Half of a gripper for a small underwater arm, this jaw turns on a sleeve of 4.45 mm diameter at the datum, in a slot 10.16 mm wide, whose floor lies 5 mm behind the pivots. Its partner turns 31 mm away; the partner's heel comes within 4.5 mm of the datum and leaves a 6.1 mm gap for this one, and towards the tips it splits into two blades 5.2 mm apart, between which this jaw must pass. A rod with a tab 8 mm wide and 2 mm thick works midway between the pivots. Its 4 mm pin moves from 0.7 to 13.7 mm ahead of the pivot line and bears through two sliding blocks, 6 x 5.5 mm and 1.8 mm thick, one each side of the tab, with up to 250 N each. The tips lie about 82 mm from the pivot, must open to 90 mm with the partner's, and hold slippery things of all sizes in sea water. Make 200 a year.

The jaw has to fit inside its partner, so thickness rules its shape. The blade is 5 mm thick, for the 5.2 mm gap. Round the heel it grows to 5.9 mm, because a 2.1 mm fork for the rod's tab has to be cut there. That leaves two leaves of 1.9 mm, each with a slot for a sliding block. At the pivot a boss fills 10 mm of the head's slot and keeps the jaw upright.

The profile is milled from aluminium 6061-T6 plate and hard anodised. The block's slot is 5.65 mm wide, and its outer end stops the open jaw. Its corners are the most stressed place, an estimated 210 MPa at full opening against a yield of 240, to be tested.

The hollow gripping edge has vees 0.8 mm deep every 2 mm. Near the tip it runs straight, with 0.8 mm bevels on both faces that lead it between the partner's blades. Five holes, from 15 down to 7 mm, lighten the blade.

The part in CadQuery (millimetres):

```python
"""Single jaw."""

import math
import cadquery as cq

SEAM = 0.4  # chamfer on both rims of the lightening holes
PLAY = 0.05  # lengthens the sliding block's slot at its inner end
TAB_SLOT = 2.1
PIVOTS = 31
LUG_R = 4.5
SLEEVE_D = 4.5
SINGLE_T = 5
TWIN_T = 10
BOSS_R = 4.3
BITE = -PIVOTS / 2
JAW_BACK = ((4.5, -0.5), (4, 46.5), (-14, 81.6))
BACK_BEVEL, BACK_BEVEL_FROM = 0.6, 8  # along both faces of the back, from so far up the jaw
BITE_BEVEL, BITE_BEVEL_ENDS = 0.8, (61.5, 84)  # along both faces of the single jaw's straight edge, to lead it in between the twin blades
JAW_TIP = ((-14.9, 81.9), (BITE, 81.2))
JAW_EDGE = ((BITE, 63.5), (-11, 35), (-15.6, 6.8))
JAW_HOLES = (((-3.2, 13.7), 15), ((-1.3, 30.2), 13), ((-2.5, 44.5), 11), ((-5.6, 56.6), 9), ((-9.8, 66.3), 7))
TEETH, TOOTH_PITCH, TOOTH_DEEP, FIRST_TOOTH = 26, 2, 0.8, 11.5
HEEL_TILT = 3.5
HEEL_L = 20.7
HEEL_R = 5.8
HEEL_CORNER = 4.8
HEEL_FILLET = 4.5
HEEL_T = 5.9
HEEL_PAD = 1.5
SHOE_L = 6
SHOE_W = 5.5
SHOE_R = 1.8
SHOE_PLAY = 0.15  # in the anodised slot, with room to swell
SINGLE_FORK = ((-35.3, -2.5), 25)


def polar(radius, degrees):
    return cq.Vector(radius * math.cos(math.radians(degrees)), radius * math.sin(math.radians(degrees)))


def heel_slot(depth):
    """The slot in which a shoe slides; its outer end stops the open jaw."""
    near = PIVOTS / 2 - PLAY
    return (
        cq.Workplane()
        .box(HEEL_L - near + SHOE_L, SHOE_W + SHOE_PLAY, depth)
        .edges("|Z")
        .fillet(SHOE_R)
        .translate((-(near + HEEL_L) / 2, 0, 0))
        .rotate((0, 0, 0), (0, 0, 1), -HEEL_TILT)
    )


def jaw_outline(thickness):
    tip, nose = polar(HEEL_L, 180 - HEEL_TILT), polar(HEEL_L + HEEL_R, 180 - HEEL_TILT)
    side, hub = polar(HEEL_R, 90 - HEEL_TILT), polar(LUG_R, 270 - HEEL_TILT)
    corner = nose + side
    # the lug's arc leaves the hub point square to its radius
    chord = cq.Vector(JAW_BACK[0]) - hub
    lug_radius = chord.dot(chord) / (2 * chord.dot(polar(1, 90 - HEEL_TILT)))
    return (
        cq.Workplane(origin=(0, 0, -thickness / 2))
        .moveTo(*JAW_BACK[0])
        .threePointArc(*JAW_BACK[1:])
        .threePointArc(*JAW_TIP)
        .lineTo(*JAW_EDGE[0])
        .threePointArc(*JAW_EDGE[1:])
        .lineTo(corner.x, corner.y)
        .lineTo(nose.x, nose.y)
        .threePointArc(tip + polar(HEEL_R, 225 - HEEL_TILT), tip - side)
        .lineTo(hub.x, hub.y)
        .radiusArc(JAW_BACK[0], -lug_radius)
        .close()
        .extrude(thickness)
        .edges("|Z")
        .edges(cq.selectors.NearestToPointSelector((*JAW_EDGE[-1], 0)))
        .fillet(HEEL_FILLET)
        .edges("|Z")
        .edges(cq.selectors.NearestToPointSelector((corner.x, corner.y, 0)))
        .fillet(HEEL_CORNER)
    )


def tooth_roots():
    """The bottom of each vee along the gripping edge."""
    edge = cq.Edge.makeThreePointArc(*[cq.Vector(p) for p in JAW_EDGE])
    centre, places = edge.arcCenter(), [FIRST_TOOTH + k * TOOTH_PITCH for k in range(TEETH)]
    return [(centre.x + math.sqrt(edge.radius() ** 2 - (y - centre.y) ** 2) + TOOTH_DEEP, y) for y in places]


def tooth_gaps(thickness):
    """All the vees as one saw-toothed piece."""
    roots = tooth_roots()
    (x0, y0), (x1, y1) = roots[0], roots[-1]
    points = [(x0 - 2, y0 - 2)]
    for (x, y), (u, v) in zip(roots, roots[1:]):
        points += [(x, y), ((x + u + y - v) / 2, (x - u + y + v) / 2)]
    points += [(x1, y1), (x1 - 2, y1 + 2)]
    return cq.Workplane().polyline(points).close().extrude(thickness, both=True)


def back_arc():
    """Centre and radius of the jaw's back, and the angles between which it is bevelled."""
    back = cq.Edge.makeThreePointArc(*[cq.Vector(p) for p in JAW_BACK])
    centre, radius = back.arcCenter(), back.radius()
    return centre, radius, *[math.degrees(math.asin((y - centre.y) / radius)) for y in (BACK_BEVEL_FROM, JAW_TIP[0][1] + 2)]


def back_bevel():
    """What is cut from the back's edge of a face at z = 0."""
    centre, radius, start, end = back_arc()
    return (
        cq.Workplane("XZ")
        .polyline([(radius - BACK_BEVEL, 0), (radius + BACK_BEVEL, -2 * BACK_BEVEL), (radius + BACK_BEVEL, 0)])
        .close()
        .revolve(end - start, (0, 0), (0, 1))
        .rotate((0, 0, 0), (0, 0, 1), start)
        .translate(centre)
    )


def heel_pad(thickness):
    """The thicker part of the single jaw, a little larger than its fork."""
    centre, radius = SINGLE_FORK
    return jaw_outline(thickness).intersect(cq.Workplane(origin=(*centre, 0)).cylinder(2 * thickness, radius + HEEL_PAD))


def jaw(thickness, heel):
    """With 600 N on the rod and the sea's 150 N, fully open, the slot's corners see 210 MPa."""
    bevel = back_bevel().translate((0, 0, thickness / 2))
    blade = jaw_outline(thickness).union(heel_pad(heel)).cut(bevel).cut(bevel.mirror("XY"))
    for (x, y), d in JAW_HOLES:
        hole = (
            cq.Workplane("XZ", origin=(x, y, 0))
            .polyline([
                (0, -thickness / 2),
                (d / 2 + SEAM, -thickness / 2),
                (d / 2, SEAM - thickness / 2),
                (d / 2, thickness / 2 - SEAM),
                (d / 2 + SEAM, thickness / 2),
                (0, thickness / 2),
            ])
            .close()
            .revolve(360, (0, 0), (0, 1))
        )
        blade = blade.cut(hole)
    return blade.cut(tooth_gaps(thickness)).cut(heel_slot(2 * thickness))


start, end = BITE_BEVEL_ENDS
bite_bevel = (
    cq.Workplane("XZ", origin=(BITE, end, SINGLE_T / 2))
    .polyline([(BITE_BEVEL, 0), (-BITE_BEVEL, 0), (-BITE_BEVEL, -2 * BITE_BEVEL)])
    .close()
    .extrude(end - start)
)
single = (
    jaw(SINGLE_T, HEEL_T)
    .cut(bite_bevel)
    .cut(bite_bevel.mirror("XY"))
    .union(cq.Workplane().cylinder(TWIN_T, BOSS_R))
    .cut(cq.Workplane().cylinder(2 * TWIN_T, SLEEVE_D / 2))
    .cut(cq.Workplane(origin=(*SINGLE_FORK[0], 0)).cylinder(TAB_SLOT, SINGLE_FORK[1]))
)

result = single
```
